At the tail of a small quadcopter two posts hold the top and bottom plates 30 mm apart. Please design the post; at two a craft we use 4,000 a year.

An M3 screw enters each end on the axis, 5.5 mm deep from below and 5.8 mm from above. Two plastic parts slide down over the post before the top plate goes on: a bracket with a 5.2 mm bore, 20.2 mm tall, and above it a soft antenna mount with a 4.8 mm bore that should grip.

The bracket carries a hinge 30 mm behind the posts. A 50 N knock there may fall on one post alone, which is 1.5 N·m of bending. The craft is used in wet grass.

The two bores settle the outside: a plain 5 mm round, free in one sleeve and 0.2 mm tight in the other. That is a stock size of bright bar, so the post is cut from aluminium 6061-T6 bar, faced to 30 mm, tapped at both ends and anodised against the wet.

Each end has 7.5 mm of M3 thread in a hole 9 mm deep, so neither screw bottoms. The middle 12 mm stays solid.

The weakest section is the threaded one, a ring of 5 mm outside and 3 mm inside with a section modulus of 10.7 mm³. If one post took the whole knock it would see 1,500 / 10.7 = 140 MPa, about half the alloy's yield. Chamfers of 0.3 mm on the outer edges help the tight sleeve to start.

CAD program (CadQuery, mm):

```python
"""Tail standoff."""

import cadquery as cq

ARM_T = 5
MIDDLE_T = 2
BAY_H = 23  # clear height over the stack
TAIL_H = ARM_T + MIDDLE_T + BAY_H  # clear height at nose and tail
M3 = 3
M3_CORE = 2.5
POST_D, POST_THREAD, POST_DRILL = 5, 7.5, 9
LEAD_IN = 0.3
length = TAIL_H
thread = POST_THREAD

result = (
    cq.Workplane("XY")
    .circle(POST_D / 2)
    .extrude(length)
    .edges("%CIRCLE")
    .chamfer(LEAD_IN)
    .faces(">Z")
    .workplane()
    .cboreHole(M3_CORE, M3, thread, POST_DRILL)
    .faces("<Z")
    .workplane()
    .cboreHole(M3_CORE, M3, thread, POST_DRILL)
)
```
